This slider hangs under a miniature rail's runner inside a channel-shaped arm, and links it to a belt and to the head below. x is from the arm's centre line, y from the slider's middle, z from the runner's face.

- Runner: M3, 3 deep, at x -3 and 16, y ±5.
- Belt: 6 wide, 2 mm pitch, middle at z -4. Grip the right run, its toothed face at x 4.6, with a 20 x 6.5 x 2 pad; an M3 screw is reached from the right at y 0. The left run passes freely at x -8.4 to -6.9.
- Head's foot: M3 from below at x 12.5, y ±10.
- Buffers 212 apart; travel 185.
- Optical switch: 5 mm gap at x -13, z 3 to 9. At the rear stop its mouth is at y -11 and its beam 4 deeper.
- Channel inside: x ±20.5. Nothing below z -10.5.
- Loads: 50 N down at x 37; belt 22 N.
- 300 yearly.

Runner, belt, head and switch all meet in one small piece, so I mill it from aluminium bar. Buffers and travel leave 27 mm of length. The thickness is 9.5 mm: M3 x 12 countersunk screws then go 2.5 mm into the runner's 3 mm threads, and their heads are flush underneath, within the height limit.

The belt's right run lies in a 3 mm slot with 13 grooves, one for every tooth, and a single grub screw presses the pad. The left run has a way of its own, 4 mm wide, about 1.2 mm clear on each side. Its mouths flare so that a swinging belt can't catch. That leaves only 0.9 mm of wall to the nearest screw holes, which is thin but carries no belt load. Both slots are 7.5 mm deep and keep a 2 mm floor, except at two spots on the left one's edge, where the countersinks below thin it to 1.3 mm.

A fin 2 mm thick and 8 high stands up on the left. At the rear stop it is 5.5 mm inside the switch, past the beam.

The part in build123d (millimetres):

```python
"""Slider."""

from build123d import *

M3_CLEAR = 3.4
BELT_PITCH = 2
BELT_BACK = 0.8
BELT_TOOTH = 0.75
PULLEY_R = 6.11
GROOVE_R = PULLEY_R - 0.15
GRIP_SLOT = 3
GRIP_TOOTH = 1.2
BEAM_WALL = 2
BEAM_TOP = 174.5
WEB_Z = BEAM_TOP - BEAM_WALL
Y_BELT_X = -1.5
Y_BELT_Z = 159.5
Y_RAIL_X = 6.5
RUNNER = (25, 31.2, 9)
RUNNER_HOLES = (19, 10)
BRACKET_X = 12.5
BRACKET_SCREWS = 20
SLIDER_X = (-15, 19.8)
SLIDER_L = 27
SLIDER_H = 9.5
SLIDER_TOP = WEB_Z - RUNNER[2]
SLOT_DEPTH = 7.5
FIN = (2, 8, 8)
COUNTERSINK = 6.72
FREE_WAY, FREE_FLARE = 4, (0.6, 3)  # for the belt's free run: 1.2 clear of its teeth and of its back, and flared at both mouths
FREE_RUN_X, GRIP_X = Y_BELT_X - PULLEY_R - (BELT_BACK - BELT_TOOTH) / 2, Y_BELT_X + PULLEY_R
Y_SENSOR_X = -13
CUT = Mode.SUBTRACT


def grid(size, at=(0, 0)):
    """The four corners of a hole pattern."""
    return [(at[0] + i * size[0] / 2, at[1] + j * size[1] / 2) for j in (-1, 1) for i in (-1, 1)]


def pair(gap):
    return (-gap / 2, gap / 2)


def tooth_places(length):
    """A groove for every belt tooth along a gripping face, so that the belt lies flat on it from end to end."""
    each_way = int(length / 2 / BELT_PITCH)
    return [BELT_PITCH * k for k in range(-each_way, each_way + 1)]


def span(a, b):
    """A rectangle from corner a to corner b."""
    with BuildSketch() as s:
        with Locations(((a[0] + b[0]) / 2, (a[1] + b[1]) / 2)):
            Rectangle(abs(b[0] - a[0]), abs(b[1] - a[1]))
    return s.sketch


def circles(d, places):
    with BuildSketch() as s:
        with Locations(*places):
            Circle(d / 2)
    return s.sketch


RUNNER_SCREWS = grid(RUNNER_HOLES, (Y_RAIL_X, 0))
FOOT_SCREWS = [(BRACKET_X, y) for y in pair(BRACKET_SCREWS)]
SLIDER_GROOVES = tooth_places(SLIDER_L)

y = SLIDER_L / 2
with BuildPart() as p:
    with BuildSketch():
        add(span((SLIDER_X[0], -y), (SLIDER_X[1], y)))
        add(circles(3, FOOT_SCREWS), mode=CUT)  # M3
    extrude(amount=-SLIDER_H)
    with BuildSketch():  # fin for the home switch
        add(span((Y_SENSOR_X - FIN[0] / 2, -y), (Y_SENSOR_X + FIN[0] / 2, FIN[1] - y)))
    extrude(amount=FIN[2])
    with BuildSketch():  # way for the belt's free run; slot for belt and pad, with grooves for the belt's teeth
        wall = [(FREE_WAY / 2 + FREE_FLARE[0], -y), (FREE_WAY / 2, FREE_FLARE[1] - y), (FREE_WAY / 2, y - FREE_FLARE[1]), (FREE_WAY / 2 + FREE_FLARE[0], y)]
        Polygon(*((FREE_RUN_X + side * u, side * v) for side in (1, -1) for u, v in wall), align=None)
        add(span((GRIP_X, -y), (GRIP_X + GRIP_SLOT, y)))
        add(circles(GRIP_TOOTH, [(Y_BELT_X + GROOVE_R, v) for v in SLIDER_GROOVES]))
    extrude(amount=-SLOT_DEPTH, mode=CUT)
    with BuildSketch(Plane.YZ.offset(GRIP_X + GRIP_SLOT)):  # M3 grub screw
        add(circles(3, [(0, Y_BELT_Z - SLIDER_TOP)]))
    extrude(amount=SLIDER_X[1], mode=CUT)
    with Locations(Plane((0, 0, -SLIDER_H), x_dir=(1, 0, 0), z_dir=(0, 0, -1))), Locations(*RUNNER_SCREWS):
        CounterSinkHole(M3_CLEAR / 2, COUNTERSINK / 2, SLIDER_H, 90)

result = p.part
```
